A training station's connector unit clips onto a 76 mm length of 35 × 7.5 mm top-hat rail, and this part holds the rail on a slotted base plate. Datum is the fixing point on the slot's axis, x along the slot.

The slot has an 8.4 mm mouth with lips 3 mm thick, and takes one M5 nut. The rail runs along x at y = -11, with its underside 16 mm above the plate and two screw holes at x = ±24. The connector unit stands on the rail on two feet. Their inner faces are at x = -16.5 and 13.5, they reach back to y = 9, and they lie between 20 and 30 mm above the plate. Plugging by hand pushes and twists the unit, which must neither turn on the plate nor slide along the rail. A hundred a year are wanted, for indoor use.

A hundred a year don't pay for a mould, and the shape has hollows, tongues and a lug on different sides. It is printed from PA12 powder, which needs no tool.

One M5 screw holds it, with its head sunk 8 mm. A single screw would let the base turn, so two tongues, 8 mm wide and 2.8 mm deep, lie in the slot's mouth near the ends. They stay short of the lips' underside and leave the nut free.

The block is 79 × 48 × 16 mm. Four pockets from below leave a 3 mm top and 3 mm long side walls. Two 10 mm bosses at x = ±24 take tapping screws for the rail in 2.3 mm pilot holes.

Behind the rail a lug 29.2 mm wide rises 11 mm between the unit's feet. With 0.4 mm at each side it stops the unit from sliding, without an extra end clamp.

The part in CadQuery (millimetres):

```python
"""Interface base."""

import cadquery as cq

FREE = {2: 2.4, 3: 3.4, 4: 4.5, 5: 5.5, 8: 9}  # ISO 273 clearance holes
PILOT = 2.3  # pilot hole of a 2.9 tapping screw
INTERFACE_AT, INTERFACE_SLOT = (281, 214), 225
BASE_L = 79
BASE_W = 48
BASE_T = 16
HAT_SCREW = 24
HAT_W = 35
FEET_GAP = 30

HAT_Y, BASE_OFF = INTERFACE_AT[1] - INTERFACE_SLOT, 1.5
HAT_SCREWS = [(-HAT_SCREW, HAT_Y), (HAT_SCREW, HAT_Y)]

body = (
    cq.Workplane("XY")
    .box(BASE_L, BASE_W, BASE_T, centered=(True, True, False))
    .edges("|Z")
    .fillet(4)
)

# groove around the sides
core = (
    cq.Workplane("XY", origin=(0, 0, 10))
    .box(BASE_L - 1, BASE_W - 1, 1, centered=(True, True, False))
    .edges("|Z")
    .fillet(3.5)
)
groove = (
    cq.Workplane("XY", origin=(0, 0, 10))
    .box(2 * BASE_L, 2 * BASE_W, 1, centered=(True, True, False))
    .cut(core)
)
body = body.cut(groove)

# tongues in the plate's slot
tongues = cq.Workplane("XY").pushPoints([(-26, 0), (26, 0)]).rect(27, 8).extrude(-2.8)
body = body.union(tongues)

# pockets from below, with bosses for the hat's screws
pockets = cq.Workplane("XY").rarray(30, 27.5, 2, 2).rect(27, 14.5).extrude(BASE_T - 3)
bosses = cq.Workplane("XY").pushPoints(HAT_SCREWS).circle(5).extrude(BASE_T)
body = body.cut(pockets).union(bosses)

# holes from the top
body = (
    body.faces(">Z")
    .workplane(origin=(0, 0, BASE_T))
    .tag("top")
    .pushPoints(HAT_SCREWS)
    .hole(PILOT, 11)
    .workplaneFromTagged("top")
    .pushPoints([(-34, 18.5), (34, 18.5)])
    .hole(4, 8)
    .workplaneFromTagged("top")
    .cboreHole(FREE[5], 9.5, BASE_T - 8)
)

lug, behind = FEET_GAP / 2 - 0.4, HAT_Y + HAT_W / 2 + 0.5  # stands between the carrier's feet and stops it along the rail
stop = (
    cq.Workplane("XY", origin=(-BASE_OFF, behind + 2.5, BASE_T))
    .box(2 * lug, 5, 11, centered=(True, True, False))
    .edges("|Z")
    .fillet(0.5)
)

result = body.union(stop)
```
